This panel closes the underside of a small indoor robot's box and carries its drives, battery and boards. Datum: box centre, x forward, in mm.
- The box measures 300 x 200 outside, with walls 3 thick. This part sets the joints, and the walls are cut to match.
- A cross wall 3 thick and 150 wide stands at x = 80 to 83.
- Four 60 mm wheels, 32 wide, are centred at (±108.5, ±97), with axles 30 above the ground.
- M3 screws from below: (±92 and ±125, ±43 and ±55) for motors, (-67, ±60) for the battery, (±142, ±91.5) for corner posts.
- M2.5 screws from below: (-39 and 69, -69 and 7), (-39 and 19, 19.5 and 68.5).
- The underside runs 5 above the ground, and nothing may hang below it.
- The robot weighs 2.4 kg.
- Two a year.

A flat panel with 30 holes and a toothed edge suits laser-cut plywood: no tooling, and the tabs locate the walls while the glue sets. I use 3 mm sheet like the walls.

The body is 294 x 194 mm, so it fits inside the walls. Three tabs, each 25 mm long, reach through every wall to its outer face. Two slots, 25.2 x 3.2 mm, take the cross wall's tabs with 0.1 mm of play on each side.

Each wheel gets a notch 54 mm long that cuts in to y = 76. At the panel's upper face the wheel is about 41 mm long, so more than 6 mm stays free at each end, and 5 mm on the inside. The notch's inner corners have a 4 mm radius, so that no crack starts there.

With only 5 mm to the ground, screw heads must not stand out. After cutting, all the holes are countersunk from below: 6.7 mm across for M3 and 5.6 mm for M2.5. In 3 mm plywood that still leaves more than 1 mm of straight hole.

The part in CadQuery (millimetres):

```python
"""Floor."""

import cadquery as cq

CLEAR = {2.5: 2.9, 3: 3.4}  # clearance holes, ISO 273
SUNK_HEAD = {2.5: (5.6, 1.5), 3: (6.72, 2)}  # ISO 10642: across, key
PLY = 3
BOX_L = 300
BOX_W = 200
TAB_PLAY = 0.1
FLOOR_TAB, FLOOR_TABS = 25, (-50, 0, 50)
CORNER_Y = 91.5
BLOCK_SCREW_X = 142
BULKHEAD_X = 80
BULKHEAD_TABS = (-45, 45)
BATTERY_X = -67
TRAY_BOLTS = 120
CONTROLLER_AT = (15, -31)
CONTROLLER_HOLES = (108, 76)
COMPUTER_AT = (0, 44)
COMPUTER_HOLES = [(x, y) for x in (-39, 19) for y in (-24.5, 24.5)]  # Raspberry Pi pattern, 58 x 49
WHEEL_X = 108.5
WHEEL_Y = 97
MOTOR_Y = 65
BRACKET_BOLTS = [(x, y) for x in (-16.5, 16.5) for y in (-10, -22)]
BRACKET_HOLES = [(x + bx, s * (MOTOR_Y + by)) for x in (WHEEL_X, -WHEEL_X) for s in (-1, 1) for bx, by in BRACKET_BOLTS]
CONTROLLER_POSTS = [(CONTROLLER_AT[0] + i * CONTROLLER_HOLES[0] / 2, CONTROLLER_AT[1] + j * CONTROLLER_HOLES[1] / 2) for i in (-1, 1) for j in (-1, 1)]
COMPUTER_POSTS = [(COMPUTER_AT[0] + x, COMPUTER_AT[1] + y) for x, y in COMPUTER_HOLES]
CORNERS = [(i * BLOCK_SCREW_X, j * CORNER_Y) for i in (-1, 1) for j in (-1, 1)]
FLOOR_HOLES = {3: [*BRACKET_HOLES, *[(BATTERY_X, s * TRAY_BOLTS / 2) for s in (-1, 1)], *CORNERS],
               2.5: CONTROLLER_POSTS + COMPUTER_POSTS}

wheel_wells = (
    cq.Workplane("XY")
    .rarray(2 * WHEEL_X, 2 * WHEEL_Y, 2, 2)
    .rect(54, 42)
    .extrude(PLY)
    .edges("|Z")
    .fillet(4)
)

floor = (
    cq.Workplane("XY")
    .rect(BOX_L - 2 * PLY, BOX_W - 2 * PLY)
    .extrude(PLY)
    .pushPoints([(x, 0) for x in FLOOR_TABS])
    .rect(FLOOR_TAB, BOX_W)
    .extrude(PLY)
    .pushPoints([(0, y) for y in FLOOR_TABS])
    .rect(BOX_L, FLOOR_TAB)
    .extrude(PLY)
    .cut(wheel_wells)
    .pushPoints([(BULKHEAD_X + PLY / 2, y) for y in BULKHEAD_TABS])
    .rect(PLY + 2 * TAB_PLAY, FLOOR_TAB + 2 * TAB_PLAY)
    .cutBlind(PLY)
)

for d, spots in FLOOR_HOLES.items():  # all screw heads lie flush in the underside
    floor = (
        floor.faces("<Z")
        .workplane(origin=(0, 0, 0))
        .pushPoints([(x, -y) for x, y in spots])  # seen from below, y is reversed
        .cskHole(CLEAR[d], SUNK_HEAD[d][0], 90)
    )

result = floor
```
